Dirt passes from a floating brush deck to a removable dust box through an air way 64 mm wide and 17 high, and this joint has to stay tight while the deck moves. Behind the deck's rear face, measured from its foot, a fixed wall 1.8 to 2.1 mm thick starts at 10.3 to 10.5 mm, with an opening 1.5 mm larger at the sides and below and 7 mm above, and the box's front stops at 13.1 to 13.3 mm whenever it is slid in. The deck swings on a pivot 71.4 mm ahead of its rear face and 4.3 mm above the air way's lower edge, so its end rises by 7.3 mm, tilted by 5.9°, and falls by 3.1, and must not be held off the floor, since only its own weight keeps it there; suction reaches 10 kPa. One is needed in each of 100,000 robots a year.

Low stiffness matters most, because a stiff joint would hold the brush off the floor or press it down hard. I choose bellows in a soft elastomer of 30 Shore A, with walls of 0.65 mm. Moulding gives the thin folds in one shot, and the material is soft enough to strip off its core.

There are two folds, each 3.5 mm deep, over a length of 8 mm. Unfolded, the wall measures 15 mm below, 16 at the sides and 17 above, while the deck's highest position, where the tilt draws the upper edge 1.7 mm away, asks for √(9.7² + 7.3²) = 12.1. So above and below the folds open and the wall hardly stretches.

The side walls lie along the movement and shear instead. With a shear modulus of 0.37 MPa, a height of 22 mm and 15 mm of free wall, since a ring takes 1 mm, the two resist with 2 × 0.37 × 0.65 × 22 / 15 = 0.71 N/mm. With level ends, the boot would thus pull the deck up with 2.2 N at its lowest, while its weight, which I estimate at 0.19 kg, presses with only about 1 N at this end. The brush would be held up over the last half of its fall. So the front end is moulded 3.1 mm lower than the rear end, and the boot is at rest with the deck at its lowest. The slant makes the walls above and below 0.5 to 0.8 mm thick. On a level floor the boot presses the deck down with 0.71 × 3.1 = 2.2 N. It also fits upside down, and would then lift the deck with as much, more than its weight; so the jig for gluing must take it only with its front end low. The slant doesn't move the places where it is glued, so the highest position still asks for 12.1 mm of wall; there the side walls press the deck down with 0.71 × 10.4 = 7.4 N, against 5.2 N with level ends.

The elastomer alone doesn't withstand 10 kPa. Taken as a beam 64 mm long, with I = 12 mm⁴ and E = 1.1 MPa, its folded roof would sag by 26 mm at only 1 kPa, and the air way is 17 high. So two flat rings, punched from stainless steel sheet and deburred, are slipped over the folds and glued on: one of 0.5 mm, 74 × 27 outside and 68.8 × 21.8 inside, in the valley between the folds, one of 1.2 mm, 75 × 28 outside and 72 × 25 inside, on the front of the rear flange, and on this only, so that the last fold can open. Their corners run parallel to the air way's, which have a radius of 2 mm. At 10 kPa their long sides carry at most 0.01 × 6.4 = 0.064 N/mm and sag by less than 0.4 mm. Each fold then spans only 4 mm. Whether the folds keep their shape at 10 kPa with these rings is to be tested.

The front end is a 1.5 mm collar to glue on the deck. A rear flange 5 mm wide is glued to the fixed wall at the sides and below, so there the box never pulls at the bellows. Above, the opening ends 1.5 mm beyond the flange, which has no wall behind it over some 67 mm; there only the 1.2 mm ring glued to it holds it against the box. From the flange a lip 0.85 mm thick passes through the opening and overlaps the box's front by 0.1 to 0.3 mm; whether that seals is to be tested.

The model, in CadQuery, shows the boot as moulded; the two rings are pieces of their own:

```python
"""Duct boot. Bellows of 30 Shore A elastomer with 0.65 walls, from the deck's mouth to the box.

y points to the rear and z up; the foot of the deck's rear face lies at y = 41.4.
Drawn as moulded, with its front end low; its two steel rings are pieces of their own.
"""

import cadquery as cq

ROLLER_Y = 19
ARCH_R = 22.3
MOUTH = (-18, 46, 26, 43)  # air way from the deck into the box
BOX_Y = (54.3, 147.5)
BAY_Y = 54

BOOT_Y, BOOT_FOLDS, BOOT_FOLD = (ROLLER_Y + ARCH_R + 1.1, BAY_Y - 3.6), 2, 3.5  # ends of the bellows, its folds and their depth
BOOT_ENDS, BOOT_FLANGE = (ROLLER_Y + ARCH_R - 0.5, BOX_Y[0] + 0.5), 5.5
DECK_FALL = 3.1  # the front end is this much lower, so that the boot is at rest with the deck at its lowest


def boot_outline(y, grow, drop=0.0):
    x0, x1, z0, z1 = MOUTH
    x0, x1, z0, z1 = x0 - grow, x1 + grow, z0 - grow - drop, z1 + grow - drop
    wire = cq.Wire.makePolygon([(x0, y, z0), (x1, y, z0), (x1, y, z1), (x0, y, z1)], close=True)
    return wire.fillet2D(2 + grow, wire.Vertices())


def prism(a, b, grow, drop=0.0):
    """The outline extruded from y = a to y = b."""
    return cq.Workplane("XZ", origin=(0, a, 0)).add(boot_outline(a, grow, drop)).toPending().extrude(a - b)


def bellows(grow):
    """They slant down to the front, but for the last flank, which leaves room for the flange's ring."""
    (y0, y1), flanks = BOOT_Y, 2 * BOOT_FOLDS
    ribs = [
        boot_outline(y0 + k * (y1 - y0) / flanks, grow + k % 2 * BOOT_FOLD, DECK_FALL * max(1 - k / (flanks - 1), 0))
        for k in range(flanks + 1)
    ]
    return cq.Workplane(obj=cq.Solid.makeLoft(ribs, True))


def boot_room():
    y0, y1 = BOOT_Y
    return prism(BOOT_ENDS[0], y0, 0.5, DECK_FALL).union(bellows(0.5)).union(prism(y1, BOOT_ENDS[1], 0.5))


y0, y1 = BOOT_Y
result = (
    prism(BOOT_ENDS[0], y0, 2, DECK_FALL)
    .union(bellows(1.8))
    .union(prism(y1, BAY_Y - 2.3, BOOT_FLANGE))
    .union(prism(y1, BOOT_ENDS[1], 1.35))  # a thin lip meets the box
    .cut(boot_room())
)
```
